- Front window of a household robot: two eyes of light must glow through it and vanish when off.
- Datum: floor and vertical axis. The body is a barrel with a side arc of radius 1,300, widest at z 312 with a radius of 202.5, and a radius of 163.8 at z 627.
- Recess in the body: 1.6 deep, with a floor that follows the barrel. Corners in front view at ±130.0, z 605.1 (radius 13.4) and ±120.8, z 653.9 (radius 20.4).
- Light: thirty 6.4 mm holes in the recess's floor, in two groups round x ±43, z 627.
- Camera bezel: 16.6 × 20.1, round-ended, centred at z 626.5. It comes through from behind, and its flange, 18.8 × 22.3, is glued to the back of this part. The recess's floor has a round-ended opening of 20.2 × 23.7 there, which clears the flange.
- Knocks, fingers and cleaning cloths.
- 20,000 a year.

The eyes must show only when lit, so the panel is closed over them and made of smoked polycarbonate. A matt surface, etched into the mould, hides the holes behind and scatters reflections. Polycarbonate also takes knocks that would crack acrylic.

The double curve of the barrel rules out flat sheet, so the part is moulded to shape. Its wall is an even 1.5 mm, which keeps the tint even. In a recess of 1.6 mm that leaves 0.1 mm for the adhesive, and the face lies flush with the body.

The outline stays 0.4 mm inside the recess all round, for mould tolerance and paint. The only opening is the camera's, 17 × 20.5, with 0.2 mm of play round the bezel, whose flange covers its edge from behind. There are no screws or clips, since a clear part would show them.

The model, in build123d:

```python
"""Face panel. Closed, smoked and matt: the eyes glow through it."""

import math
from functools import cache
from build123d import *

WIDEST_R, WIDEST_Z, SIDE_ARC = 202.5, 312, 1300
RIM_Z = 677
PANEL_T = 1.5
FACE = [(129.5, 605.5, 13), (120.5, 653.5, 20)]  # right-hand corners of the face panel: x, z, radius
BEZEL_W = 17
BEZEL_H = 20.5
BEZEL_Z = 626.5
POST_TOP = 530
FAR = 500


def skin_r(z, depth=0):
    """Radius at height z of the surface that lies this deep under the skin."""
    return WIDEST_R - SIDE_ARC + math.sqrt((SIDE_ARC - depth) ** 2 - (z - WIDEST_Z) ** 2)


def outline(points):
    """A face through (x, y) or (x, y, corner radius)."""
    corners = []
    for a, b, c in zip([points[-1], *points], points, [*points[1:], points[0]]):
        here = Vector(b[:2])
        if len(b) < 3 or b[2] <= 0:
            corners.append([here])
            continue
        u, v = (Vector(a[:2]) - here).normalized(), (Vector(c[:2]) - here).normalized()
        half = math.radians(u.get_angle(v)) / 2
        reach = b[2] / math.tan(half)
        corners.append([here + u * reach, here + (u + v).normalized() * (b[2] / math.sin(half) - b[2]), here + v * reach])
    edges = []
    for this, following in zip(corners, [*corners[1:], corners[0]]):
        edges += [Edge.make_three_point_arc(*this)] if len(this) == 3 else []
        edges += [Edge.make_line(this[-1], following[0])] if (this[-1] - following[0]).length > 1e-6 else []
    return Face(Wire(edges))


def beside(points, by, closed=False):
    """The same line, moved to its left: into an outline that runs anticlockwise."""
    moved = []
    for k, p in enumerate(points):
        before, after = Vector(p[:2]) - Vector(points[k - 1][:2]), Vector(points[(k + 1) % len(points)][:2]) - Vector(p[:2])
        u = (before if closed or k else after).normalized()
        v = (after if closed or k < len(points) - 1 else before).normalized()
        q = Vector(p[:2]) + Vector(-u.Y - v.Y, u.X + v.X) * (by / (1 + u.dot(v)))
        moved.append((q.X, q.Y, p[2] - math.copysign(1, u.cross(v).Z) * by) if len(p) > 2 else (q.X, q.Y))
    return moved


def profile(points):
    return Plane.XZ * outline(points)


def rectangle(w, h, r=0):
    return [(x * w / 2, y * h / 2, r) if r else (x * w / 2, y * h / 2) for x, y in ((-1, -1), (1, -1), (1, 1), (-1, 1))]


def mirrored(right):
    return right + [(-p[0], *p[1:]) for p in right[::-1]]


@cache
def skin(z0, z1, outer=0, inner=None, seam=45):
    """The barrel from z0 to z1 between two depths under the skin; solid without the second."""
    arcs = [Edge.make_three_point_arc(*[(skin_r(z, d), 0, z) for z in (z0, (z0 + z1) / 2, z1)]) for d in (outer, inner) if d is not None]
    a, b = arcs[0], arcs[1] if inner is not None else Edge.make_line((0, 0, z0), (0, 0, z1))
    section = Face(Wire([a, Edge.make_line(a @ 1, b @ 1), b, Edge.make_line(b @ 0, a @ 0)]))
    return Solid.revolve(section.rotate(Axis.Z, seam), 360, Axis.Z)


def through(points, side):
    """A prism on an outline in x and z, from the middle plane to the front (-1) or the rear (1)."""
    return Solid.extrude(profile(points), (0, side * FAR, 0))


def face_outline(inset=0):
    return beside(mirrored(FACE), inset, closed=True)


def bezel_outline(grow=0):
    return [(x, z + BEZEL_Z, r) for x, z, r in rectangle(BEZEL_W + 2 * grow, BEZEL_H + 2 * grow, BEZEL_W / 2 + grow)]


with BuildPart() as panel:
    add(skin(POST_TOP, RIM_Z, 0, PANEL_T, 90) & through(face_outline(), -1))
    add(through(bezel_outline(), -1), mode=Mode.SUBTRACT)

result = panel.part
```
